This is the outer body of a robot's screwdriver. It joins the neck above to the nose below and encloses the gear motor.

Heights count from the body's lower end. There the nose narrows to 40 mm, flush with the body, so no shoulder carries the body and only the screws hold it lengthwise.

- Nose: 52.56 mm in diameter, reaching up to 28.5 mm inside the body, with two opposite M3 threads at height 14.
- Neck: the same diameter, coming down to height 36.5, with two opposite M3 threads at height 50.5, in line with the lower ones.
- Reaction torque of the motor: 1.8 N m at most.
- A camera housing stands 38 mm from the axis on one side, from height 44 upward.
- People work next to it: no sharp edges or standing screw heads.
- The tool must come apart at these screws for service.
- 600 a year, indoors.

One bore can align everything here, since neck and nose have the same diameter. The body is therefore a tube bored 52.6 mm right through, 65.5 mm long, which gives the neck 29 mm of guidance and the nose 28.5 mm.

The outside is 60 mm across, with a rib 17 mm wide that stands out 7 mm, turned away from the camera. A rib rules out plain turning, but an extruded profile includes it at no extra step. The profile, in 6063-T6, is sawn, faced, bored and cross-drilled. The rib is cut back over the lowest 4.5 mm.

Four countersunk M3 screws hold the two ends. At 1.8 N m each of a pair carries 1.8 / (2 × 0.0263) = 34 N, so two an end are plenty. The 3.7 mm wall takes the countersinks, which are deep enough to sink the heads 0.6 mm. Tumbling breaks the edges before painting. The bore is masked, as its gap of 0.02 mm a side leaves no room for paint.

The part in FreeCAD (millimetres):

```python
"""Driver body. z points up to the neck; the lower end, height 0 in the brief, lies at z = -196.5. The camera is on the -X side."""

import FreeCAD as App
import Part
from FreeCAD import Vector
import math

EDGE = 0.3  # lead-in at both ends of the bore
CLEARANCE = {2: 2.4, 2.5: 2.9, 3: 3.4, 4: 4.5, 5: 5.5, 6: 6.6}
NECK_R = 26.3
BODY_R, BODY_TOP, BODY_BOTTOM = 30, -131, -196.5
RIB_ANGLE, RIB_WIDTH, RIB_REACH, RIB_BOTTOM = -8, 17, 37, -192
SIDE_SCREW_ANGLE, SIDE_SCREW_Z, SIDE_SCREW_SUNK = -76, (-146, -182.5), 0.6


def side_screw(angle, z):
    """Cutter for one countersunk screw hole, square to the outside of the body."""
    r = CLEARANCE[3] / 2
    depth = BODY_R - NECK_R + 0.5
    sink = 2.24 * 3 + 2 * SIDE_SCREW_SUNK
    top = sink / 2 + 0.95
    out = Vector(math.cos(math.radians(angle)), math.sin(math.radians(angle)), 0)
    axis = Vector(0, 0, z)
    hole = Part.makeCylinder(r, depth, axis + out * (BODY_R - depth), out)
    head = Part.makeCone(r, top, top - r, axis + out * (BODY_R + r - sink / 2), out)
    return hole.fuse(head)


rib = Part.makeBox(RIB_REACH, RIB_WIDTH, BODY_TOP - RIB_BOTTOM, Vector(0, -RIB_WIDTH / 2, RIB_BOTTOM))
corners = [e for e in rib.Edges if e.BoundBox.ZLength > 1 and e.CenterOfMass.x > RIB_REACH / 2]
rib = rib.makeFillet(1, corners)
rib.rotate(Vector(0, 0, 0), Vector(0, 0, 1), RIB_ANGLE)

bore = [(0, BODY_BOTTOM), (NECK_R + EDGE, BODY_BOTTOM), (NECK_R, BODY_BOTTOM + EDGE), (NECK_R, BODY_TOP - EDGE), (NECK_R + EDGE, BODY_TOP), (0, BODY_TOP)]
bore_section = Part.Face(Part.makePolygon([Vector(r, 0, z) for r, z in bore + bore[:1]]))

body = Part.makeCylinder(BODY_R, BODY_TOP - BODY_BOTTOM, Vector(0, 0, BODY_BOTTOM))
body = body.fuse(rib).removeSplitter()
body = body.cut(bore_section.revolve(Vector(0, 0, 0), Vector(0, 0, 1), 360))
for z in SIDE_SCREW_Z:
    for angle in (SIDE_SCREW_ANGLE, SIDE_SCREW_ANGLE + 180):
        body = body.cut(side_screw(angle, z))

result = body.removeSplitter()
Part.show(result)
```
